Main body of a coaxial lightning arrester, 50,000 a year, outdoors, IP67. Distances run from its front face.
- Front: takes a plug body with M14 × 0.75 thread, a round 15.5 mm neck entering 0.6 mm, and a 10.5 mm spigot, 0.8 mm long, seating at 6 mm inside a 1 mm cord O-ring. Clamp force 2.9 kN.
- Line: a 7.68 mm PTFE bead, 4 mm long, slides in from the front and seats at 29 mm. Conductor 3.8 mm ahead of it, 3.08 mm behind.
- Below, at 11 mm: an M8 × 0.75 cap, its 10.5 mm head seated 9 mm from the axis, its 7 × 1 O-ring on a 7 mm neck. The cap carries a 5 mm gas tube, which reaches through the port to the conductor.
- Above: M4 × 5 earth screw through 2.3 mm of lug and washers, 9 mm across.
- Rear: standard N jack, reference plane at 37.9 mm, through a double-D hole 16.1/13.3 mm in panels up to 6 mm, with a 16.5 × 1.5 O-ring.

Nearly every feature is round about one axis, so I turn it from brass bar, thread both ends, then mill the flats and port. Brass carries the surge and cuts fast; nickel protects it.

The body is 22 mm across for 23.5 mm, then the jack, 47 mm in all. The bead's bore is 7.6 mm with a step to 7.0 mm at 29 mm. Under the port it opens to 8.2 mm, so that the bead passes the port's edges clear.

The cap's O-ring seals in an 8.6 mm recess, which leaves 0.8 mm for 1 mm of cord. The panel meets a land 16.7 mm across and 1.2 mm high, which squeezes its 1.5 mm cord by a fifth. Flats 13.0 mm apart key the jack in the hole.

The earth flat, 9.9 mm from the axis, is 9.6 mm wide and takes the washer. Its hole is blind to keep water out: 5.5 mm deep, deeper than the screw is long, over a 0.6 mm floor. Its bottom must be cut flat, with an end mill: an ordinary drill's point is 1.0 mm long and would break through into the bore.

The part in FreeCAD (millimetres):

```python
"""Barrel, stood on its front face: z runs to the rear, and above in the brief is +y here."""

import FreeCAD as App
import Part
from FreeCAD import Vector

EDGE, SMALL_EDGE = 0.3, 0.15  # chamfers
N_THREAD = 15.875
N_ROOT = 14.5
LINE_D = 7
MOUTH_D = 8.6
SEAT_D = 8.1
SEAT_DEPTH = 9.1
SEAT_L = 3
BARREL_AT, BARREL_D, BARREL_L, BARREL_FLAT = 24, 22, 23.5, 9.9
JACK_L, JACK_AF, NOSE_D, NOSE_L = 23.5, 13, 13.5, 1.5
LAND_D, LAND_L, JACK_RELIEF = 16.7, 1.2, 1  # the land stops the panel, backs the O-ring and sets its squeeze
JOINT_THREAD = 14
JOINT_L = 6
JOINT_ROOT, JOINT_RELIEF_D, JOINT_RELIEF = 13, 14.2, 1.1  # thread reliefs
COLLAR_DEPTH = 1
COLLAR_BORE = 16
SEAL_DEPTH = 0.8
BORE_D = 7.6
ROD_L = 28
CAVITY_D, CAVITY_TO, CAVITY_LEAD = 8.2, 16, 0.8  # the rear bead passes the port's edges clear
BEAD_L = 4
PORT_AT = 11
PORT_THREAD = 8
PORT_SEAT = 9
SPOT_D = 11
RECESS_L, RECESS_LEAD = 1.5, 0.2  # bore in which the cap's O-ring seals
CAP_H = 5.5
CAP_RELIEF_D = 7
EARTH_AT = 19
EARTH_THREAD = 4
EARTH_DRILL = 3.3
EARTH_DEPTH = 5.5
EARTH_TAPPED = 4.4
BODY_L = BARREL_L + JACK_L
PORT_Y = BARREL_AT + PORT_AT
REAR_STEP_Y = PORT_Y + ROD_L / 2 + BEAD_L
RECESS_D = CAP_RELIEF_D + 2 * SEAL_DEPTH
BARREL_OUTSIDE = [(BARREL_D - 2 * EDGE, 0), (BARREL_D, EDGE), (BARREL_D, BARREL_L - EDGE)]
JACK_OUTSIDE = [
    (BARREL_D - 2 * EDGE, BARREL_L), (LAND_D, BARREL_L), (LAND_D, BARREL_L + LAND_L), (N_THREAD, BARREL_L + LAND_L),
    (N_THREAD, BODY_L - NOSE_L - (N_THREAD - NOSE_D) / 2), (NOSE_D, BODY_L - NOSE_L),
    (NOSE_D, BODY_L - SMALL_EDGE), (NOSE_D - 2 * SMALL_EDGE, BODY_L)]
BARREL_MOUTH = [(COLLAR_BORE + 2 * EDGE, 0), (COLLAR_BORE, EDGE), (COLLAR_BORE, COLLAR_DEPTH), (JOINT_THREAD, COLLAR_DEPTH)]
BARREL_INSIDE = [
    (JOINT_THREAD, JOINT_L), (CAVITY_D + SMALL_EDGE, JOINT_L), (CAVITY_D, JOINT_L + SMALL_EDGE), (CAVITY_D, CAVITY_TO),
    (BORE_D, CAVITY_TO + CAVITY_LEAD), (BORE_D, REAR_STEP_Y - BARREL_AT), (LINE_D, REAR_STEP_Y - BARREL_AT)]
JACK_INSIDE = [
    (LINE_D, BODY_L - SEAT_DEPTH), (SEAT_D, BODY_L - SEAT_DEPTH), (SEAT_D, BODY_L - SEAT_DEPTH + SEAT_L),
    (MOUTH_D, BODY_L - SMALL_EDGE), (MOUTH_D + 2 * SMALL_EDGE, BODY_L)]


def turned(outside, inside):
    """An outline revolved about z."""
    points = [Vector(d / 2, 0, z) for d, z in outside + inside[::-1]]
    face = Part.Face(Part.makePolygon(points + points[:1]))
    return face.revolve(Vector(0, 0, 0), Vector(0, 0, 1), 360)


def band(d1, d2, z, width):
    """The ring that a grooving tool takes out."""
    return turned([(d2, z), (d2, z + width)], [(d1, z), (d1, z + width)])


barrel = turned(BARREL_OUTSIDE + JACK_OUTSIDE, BARREL_MOUTH + BARREL_INSIDE + JACK_INSIDE)
barrel = barrel.cut(band(JOINT_ROOT, JOINT_RELIEF_D, JOINT_L - JOINT_RELIEF, JOINT_RELIEF))
barrel = barrel.cut(band(N_ROOT, LAND_D, BARREL_L + LAND_L, JACK_RELIEF))

# flat for the earth lug
barrel = barrel.cut(Part.makeBox(BARREL_D, BARREL_D, BARREL_L, Vector(-BARREL_D / 2, BARREL_FLAT, 0)))

# flats that key the jack in a double-D panel hole
for y in (JACK_AF / 2, -JACK_AF / 2 - N_THREAD):
    barrel = barrel.cut(Part.makeBox(N_THREAD, N_THREAD, JACK_L, Vector(-N_THREAD / 2, y, BARREL_L + LAND_L)))

earth = Vector(0, BARREL_FLAT, EARTH_AT)
barrel = barrel.cut(Part.makeCylinder(EARTH_THREAD / 2, EARTH_TAPPED, earth, Vector(0, -1, 0)))
barrel = barrel.cut(Part.makeCylinder(EARTH_DRILL / 2, EARTH_DEPTH, earth, Vector(0, -1, 0)))

# port for the gas tube, with the cap's seat and the O-ring's recess
seat = Vector(0, -PORT_SEAT, PORT_AT)
inward = Vector(0, 1, 0)
barrel = barrel.cut(Part.makeCylinder(SPOT_D / 2, CAP_H, seat, -inward))
barrel = barrel.cut(Part.makeCylinder(PORT_THREAD / 2, PORT_SEAT, seat, inward))
barrel = barrel.cut(Part.makeCylinder(RECESS_D / 2, RECESS_L, seat, inward))
barrel = barrel.cut(Part.makeCone(RECESS_D / 2 + RECESS_LEAD, RECESS_D / 2, RECESS_LEAD, seat, inward))

result = barrel.removeSplitter()
Part.show(result)
```
